- Rain cover over a field robot's electronics; it also carries controls, mast and compass pole. One a year.
- Datum: centre of the deck's top; x forward, y left.
- Deck 160 × 212; edge gasket 6 wide, 4 thick, to be pressed by a third.
- M4 posts, 60 high, at (±68.5, ±93).
- Mast at (50, 0), drawn down by an M6 stud on a 60 mm stay, which stands on the deck with a screw's head in a 10.3 mm hole there; the mast's foot takes M4 at (68.5, 0).
- Roof: 22 mm grommets (28, 24), (−50, −28); M12 button (−24, −7); switch 19 × 12.7 at (−27, 15); stop bridge, M3 bolts (−68.5, −71), (−3.5, −71), (−3.5, −93); plug cover, M3 threads (−68, 78), (6, 78).
- Front: pole, M3 threads at y 93, heights 15 and 45.
- Rear: M12 socket at y 4, height 41; 36 mm vents at y ±66, height 31, each under a rain cowl, the right one with a 40 mm fan inside, on two M3 bolts: 16 to the left and 16 lower, 16 to the right and 16 higher.

A single box with this many openings is quickest as one laser-cut blank of 2 mm 5052 with four walls folded down. Every hole is cut flat, before bending.

The box is 158 × 210 outside, so its walls land 1 mm inside the deck's edge and on the gasket. They end 2.7 mm above the deck, which presses the 4 mm foam by a third when the roof sits on its posts. The roof's top is then 62 mm up.

The mast stands on the roof, but the stay is directly under it. The sheet is clamped between the two, and the weight goes on to the deck. A sideways push on the mast is shared by the roof and the deck.

Where screws must hold without a loose nut behind, at the pole and the plug cover, I cut 4.2 mm holes for M3 clinch nuts. Each corner needs a 5 mm bend relief and keeps a 0.4 mm slit; both are closed with silicone from inside.

The part in CadQuery (millimetres):

```python
"""Hood. The electronics box: a top with four walls folded down. x and y are the brief's; z is from the ground, with the deck's top at 125."""

import cadquery as cq

TOP_Z = 123
SHEET, BEND_R = 2, 2
BEND = SHEET + BEND_R
LID_Z = TOP_Z + SHEET
CLEAR = {2.2: 2.6, 2.9: 3.4, 3: 3.4, 4: 4.5, 5: 5.5, 6: 6.6}  # clearance holes
CLINCH_HOLE = {3: 4.2, 4: 5.4}
GROMMET_HOLE = 22
HOOD_X = 79
HOOD_Y = 105
HOOD_Z = 187
HOOD_SKIRT, HOOD_RELIEF = LID_Z + 2.7, BEND + 1  # the skirt sinks a third into the gasket
POSTS = [(x, y) for x in (-68.5, 68.5) for y in (-93, 93)]
HOOD_GROMMETS = [(28, 24), (-50, -28)]
SWITCH_AT, SWITCH_CUT = (-27, 15), (19, 12.7)  # on the roof
SOCKET_AT, SOCKET_D = (4, 166), 12  # M12 socket on the rear wall
START_AT = (-24, -7)  # M12 push button between the main switch and the stop button
VENT_Y = 66
VENT_Z = 156
VENT_D = 36
FAN_SCREWS = [(-16, -16), (16, 16)]  # 32 mm pitch of a 40 mm fan
HUB_AT = (-31, 78)
HUB_EARS = 37
STOP_AT = (-36, -82)
BRIDGE_POST = (POSTS[0][0] - STOP_AT[0], POSTS[0][1] - STOP_AT[1])
BRIDGE_SCREWS = [(i * BRIDGE_POST[0], j * BRIDGE_POST[1]) for i, j in ((1, -1), (-1, -1), (-1, 1))]
MAST_X = 50
FOOT_SCREW_X = 68.5
POLE_Y = 93
POLE_SCREWS = (140, 170)


def bent(plane, half_width, half_length):
    """A sheet with two walls folded down, extruded both ways from the plane."""
    inside = half_width - SHEET
    return (
        cq.Workplane(plane)
        .moveTo(-half_width, HOOD_SKIRT)
        .lineTo(-half_width, HOOD_Z - BEND)
        .tangentArcPoint((BEND, BEND))
        .lineTo(half_width - BEND, HOOD_Z)
        .tangentArcPoint((BEND, -BEND))
        .lineTo(half_width, HOOD_SKIRT)
        .lineTo(inside, HOOD_SKIRT)
        .lineTo(inside, HOOD_Z - BEND)
        .tangentArcPoint((-BEND_R, BEND_R))
        .lineTo(BEND_R - inside, HOOD_Z - SHEET)
        .tangentArcPoint((-BEND_R, -BEND_R))
        .lineTo(-inside, HOOD_SKIRT)
        .close()
        .extrude(half_length, both=True)
    )


def shifted(points, by):
    return [(x + by[0], y + by[1]) for x, y in points]


VENTS = {side: cq.Plane(origin=(-HOOD_X, y, VENT_Z), xDir=(0, -1, 0), normal=(-1, 0, 0)) for side, y in (("inlet", -VENT_Y), ("outlet", VENT_Y))}
HUB_SCREWS = shifted([(-HUB_EARS, 0), (HUB_EARS, 0)], HUB_AT)

x, y, shoulder = HOOD_X - SHEET / 2, HOOD_Y - SHEET / 2, HOOD_Z - HOOD_RELIEF
hood = bent("YZ", HOOD_Y, HOOD_X - HOOD_RELIEF).union(bent("XZ", HOOD_X, HOOD_Y - HOOD_RELIEF))

# the walls close the corners
skirt = cq.Workplane("XY", origin=(0, 0, HOOD_SKIRT))
hood = hood.union(
    skirt.pushPoints([(0, -y), (0, y)]).box(2 * HOOD_X, SHEET, shoulder - HOOD_SKIRT, centered=(True, True, False))
)
hood = hood.union(
    skirt.pushPoints([(-x, 0), (x, 0)]).box(SHEET, 2 * (HOOD_Y - SHEET - 0.4), shoulder - HOOD_SKIRT, centered=(True, True, False))
)

roof = cq.Workplane("XY", origin=(0, 0, HOOD_Z))
for d, places in (
    (CLEAR[4], [*POSTS, (FOOT_SCREW_X, 0)]),
    (CLEAR[6], [(MAST_X, 0)]),
    (GROMMET_HOLE, HOOD_GROMMETS),
    (CLEAR[3], shifted(BRIDGE_SCREWS, STOP_AT)),
    (CLINCH_HOLE[3], HUB_SCREWS),
    (SOCKET_D + 0.3, [START_AT]),
):
    hood = hood.cut(roof.pushPoints(places).circle(d / 2).extrude(-SHEET))
# main switch
hood = hood.cut(roof.center(*SWITCH_AT).rect(SWITCH_CUT[0] + 0.25, SWITCH_CUT[1] + 0.25).extrude(-SHEET))

hood = hood.cut(
    cq.Workplane("YZ", origin=(HOOD_X, 0, 0))
    .pushPoints([(POLE_Y, z) for z in POLE_SCREWS])
    .circle(CLINCH_HOLE[3] / 2)
    .extrude(-SHEET)
)
# trailer socket
hood = hood.cut(
    cq.Workplane("YZ", origin=(-HOOD_X, 0, 0)).center(*SOCKET_AT).circle(SOCKET_D / 2 + 0.15).extrude(SHEET)
)
for vent in VENTS.values():
    hood = hood.cut(cq.Workplane(vent).circle(VENT_D / 2).extrude(-SHEET))
    hood = hood.cut(cq.Workplane(vent).pushPoints(FAN_SCREWS).circle(CLEAR[3] / 2).extrude(-SHEET))

result = hood
```
